- One of six feet on which a 65 g toy drone stands and lands, on tables as well as lawns.
- Datum: the flat underside of the fin that carries it, z up.
- The fin: about 4.6 mm wide and 4.7 mm long underneath, with a 2.0 mm hole at its middle. Its floor is 2.1 mm thick, and hollow behind, with about 1.4 mm free round the hole's axis at the tightest place.
- Load: 0.11 N at rest, knocks from a 1.5 m drop.
- Pushed in by hand at assembly; mustn't fall out or scratch furniture.
- 600,000 a year.

Soft on furniture, grippy and able to squeeze through its own hole: that points to TPE, injection moulded, which at 600,000 a year cycles faster than cured rubber.

The pad is 4.4 mm across, just inside the fin's width, and 1.8 mm tall, with a rounded lower edge. A 2.1 mm stem fills the 2.0 mm hole, so the foot doesn't rattle. It's as long as the floor is thick, 2.1 mm, and there it opens into a 2.6 mm barb, a shoulder of 0.3 mm all round the hole. The barb needs 1.3 mm of radius in the hollow, where about 1.4 mm is free. Its tip tapers to 1.4 mm to find the hole. No glue is needed.

The model, in FreeCAD:

```python
"""Foot."""

import math
import FreeCAD as App
import Part
from FreeCAD import Vector

DRAFT = 1.5
LEAD_IN = 0.3
FOOT_D = 4.4
FOOT_H = 1.8
STEM_D, STEM_L, STEM_HOLE_D, STEM_BARB_D, STEM_BARB_L = 2.1, 2.1, 2, 2.6, 1.2


def peg(x, y, d, z0, z1, draft=DRAFT):
    """A round boss or core pin, d across at z1 and wider by its draft at its root z0."""
    root = d + 2 * abs(z1 - z0) * math.tan(math.radians(draft))
    return Part.makeCone(root / 2, d / 2, abs(z1 - z0), Vector(x, y, z0), Vector(0, 0, z1 - z0))


foot = peg(0, 0, FOOT_D - 0.1, 0, -FOOT_H)
foot = foot.makeFillet(0.4, [e for e in foot.Edges if abs(e.CenterOfMass.z + FOOT_H) < 1e-4])

# the stem's barb opens out behind the floor of the fin
stem = Part.makeCylinder(STEM_D / 2, STEM_L)
barb = Part.makeCylinder(STEM_BARB_D / 2, LEAD_IN, Vector(0, 0, STEM_L))
tip = Part.makeCone(STEM_BARB_D / 2, STEM_HOLE_D / 2 - LEAD_IN, STEM_BARB_L - LEAD_IN,
                    Vector(0, 0, STEM_L + LEAD_IN))

result = foot.multiFuse([stem, barb, tip]).removeSplitter()
Part.show(result)
```
